This part joins a drone's arm, a 30 mm aluminium tube with 1 mm wall, to a folding joint at the hub. Take the pivot as datum: the tube's axis runs 8 mm above it. The hub's fork is 20 mm wide inside and 32 mm outside, with end faces 9 mm outboard that stop the open arm and undersides 9 mm below that stop it folded. The open arm rises 4.5 degrees from the hub's level, and the end faces lean to match; the lock pin's place and angle are given from that level. The pivot is a 6 mm screw in two flanged bushes, 8 mm outside, with 3 mm in the seat and a 1 mm flange. A 6 mm lock pin, with a flat at 5 degrees 2.5 mm below its axis, crosses 20 mm inboard and 12 mm up and must hold the arm from dropping. A spring presses it outboard in level slots in the fork, which let it go 7 mm inboard to free the arm and 2.5 mm outboard to take up wear. A 15.6 x 8.2 mm cable plug passes through into the tube. The rotor lifts 62 N at 462 mm, and the tube, which has a 2.1 mm hole in each side 25 mm outboard, must neither turn nor slide. Yearly need: 1,800, for wet outdoor work.

The rotor's 28.6 N m should pass into the fork by contact, not through the lock. So the socket's back is a broad face that bears on the fork's ends about 20 mm above the pivot. The pivot then takes 28.6/0.020 = 1,430 N, and each bush seat sees 715/(8 × 3) = 30 MPa. Milled 6061-T6 carries that easily.

Two ears, 17.8 mm over their outsides, leave 0.2 mm in the fork with the bush flanges on. The 10 mm between them, and a 22 x 10 mm window behind, pass the plug. Each ear ends in a 5 degree ledge under the pin's flat, with a ramp that cams the pin aside as the arm is raised. Shoulders 32 mm wide land on the fork when folded.

The tube sits in a 30.15 mm bore, 38 mm deep. A slit lug with two M3 screws clamps it. Two M3 side threads take dog screws that key it, at mid-height, where bending stress is least.

The part in CadQuery (millimetres):

```python
"""Arm socket."""

import math
import cadquery as cq

CLEAR = {3: 3.4, 4: 4.5}
LEAD_IN = 0.5
R_SMALL = 3.2
R_LARGE = 4.2
DIHEDRAL = 4.5
BRACKET_W = 32
STOP_X = 9
LOCK_X = -20
LOCK_Z = 12
WEDGE, LOCK_FLAT, LOCK_SPARE = 5, 2.5, 2.5  # slope of the ledge; the pin's flat from its axis; spare slot, which takes up 0.2 of tolerance and wear
AXIS_UP, SOCKET_D, SOCKET_END, SOCKET_FLOOR = 8, 36, 50, 12
EAR_W, EAR_GAP, EAR_R, EAR_TOP, LEDGE, EAR_BELLY = 17.8, 10, 7, 21, 3.5, (-17, -1)
BUSH_D = 8
LUG_W, LUG_LOW, LUG_FROM, LUG_SCREWS, LUG_SCREW_Z, LUG_SEAT = 12, -17, 24, (30, 44), -12.5, 5.5
SLIT = 1.5
SEAT_D = 6.5
KEY_X = 25
WIRE_WAY = (11, 22, EAR_GAP)  # height of its middle, length, width: an XT60 plug passes
TUBE_D = 30
TUBE_PLAY = 0.15


def polar(r, degrees):
    return r * math.cos(math.radians(degrees)), r * math.sin(math.radians(degrees))


def bore(d, start, end, points):
    """Cylinders between two stations along Y, at each point (x, z)."""
    return cq.Workplane("XZ", origin=(0, end, 0)).pushPoints(points).circle(d / 2).extrude(end - start)


def block(x, y, z):
    return cq.Workplane("XY").box(x[1] - x[0], y[1] - y[0], z[1] - z[0], centered=False).translate((x[0], y[0], z[0]))


def both(width):
    return -width / 2, width / 2


def on_circle(edge):
    """Whether something else meets the socket's circle at this edge, below the axis."""
    c = edge.Center()
    return c.z < 0 and abs(math.hypot(c.y, c.z - AXIS_UP) - SOCKET_D / 2) < 1e-3


def collar(x, y, z, r):
    """A length of the socket's cylinder, blended into a block with rounded corners."""
    return (
        cq.Workplane("YZ", origin=(x[0], 0, AXIS_UP))
        .circle(SOCKET_D / 2)
        .extrude(x[1] - x[0])
        .union(block(x, y, z).edges("|X").fillet(r))
        .edges("|X")
        .filter(on_circle)
        .fillet(R_LARGE)
    )


def opened(x, z):
    """From the bracket's frame, with the arm open."""
    c, s = polar(1, DIHEDRAL)
    return x * c + z * s, z * c - x * s


def ledge(x):
    return LOCK_Z - LOCK_FLAT / math.cos(math.radians(WEDGE)) + (x - LOCK_X) * math.tan(math.radians(WEDGE))


tip, heel, chin = LOCK_X - LEDGE, LOCK_X + LOCK_SPARE + 5, polar(EAR_R, 245)
corner = opened(heel, ledge(heel))

ears = (
    cq.Workplane("XZ", origin=(0, EAR_W / 2, 0))
    .moveTo(*opened(tip, ledge(tip)))
    .lineTo(*corner)
    .lineTo(*opened(heel, LOCK_Z + 4))
    .lineTo(-3, EAR_TOP)
    .lineTo(STOP_X, EAR_TOP)
    .lineTo(STOP_X, -EAR_R)
    .lineTo(0, -EAR_R)
    .threePointArc(polar(EAR_R, 257.5), chin)
    .lineTo(*opened(*EAR_BELLY))
    .lineTo(*opened(tip, ledge(tip) - 1.5))
    .close()  # the ramp that cams the pin aside
    .moveTo(0, 0)
    .circle(BUSH_D / 2)
    .extrude(EAR_W)
    .faces("|Y")
    .edges(cq.selectors.RadiusNthSelector(0))
    .chamfer(0.3)
    .edges(cq.selectors.NearestToPointSelector((corner[0], 0, corner[1])))
    .fillet(R_SMALL)
    .cut(block((tip, STOP_X), both(EAR_GAP), both(3 * EAR_TOP)))
)

section = collar((LUG_FROM, SOCKET_END), both(LUG_W), (LUG_LOW, 0), 0.5)
# they land on the cheeks when the arm is folded
shoulders = collar((STOP_X, SOCKET_FLOOR), both(BRACKET_W), both(2 * EAR_R), 1)
barrel = (
    cq.Workplane("YZ", origin=(SOCKET_FLOOR, 0, AXIS_UP))
    .circle(SOCKET_D / 2)
    .extrude(LUG_FROM - SOCKET_FLOOR)
)

# the tube's bore, with the chamfer at its mouth
tube_r = (TUBE_D + TUBE_PLAY) / 2
tube = (
    cq.Workplane("XZ", origin=(0, 0, AXIS_UP))
    .moveTo(SOCKET_FLOOR, 0)
    .lineTo(SOCKET_END, 0)
    .lineTo(SOCKET_END, tube_r + LEAD_IN)
    .lineTo(SOCKET_END - LEAD_IN, tube_r)
    .lineTo(SOCKET_FLOOR, tube_r)
    .close()
    .revolve(360, (0, 0, 0), (1, 0, 0))
)

wire_way = (
    block(
        (STOP_X, SOCKET_FLOOR),
        both(WIRE_WAY[2]),
        (WIRE_WAY[0] - WIRE_WAY[1] / 2, WIRE_WAY[0] + WIRE_WAY[1] / 2),
    )
    .edges("|X")
    .fillet(R_LARGE)
)

screws = [(x, LUG_SCREW_Z) for x in LUG_SCREWS]
socket = (
    section.union(barrel)
    .union(shoulders)
    .union(ears)
    .cut(tube)
    .cut(wire_way)
    .cut(block((STOP_X, SOCKET_END), both(SLIT), (LUG_LOW, AXIS_UP - TUBE_D / 2 + 1)))
    .cut(bore(SEAT_D, LUG_SEAT, SOCKET_D, screws))
    .cut(bore(CLEAR[3], 0, LUG_W, screws))
    .cut(bore(3, -LUG_W, 0, screws))
    .cut(bore(3, *both(SOCKET_D + 1), [(KEY_X, AXIS_UP)]))
)

result = socket
```
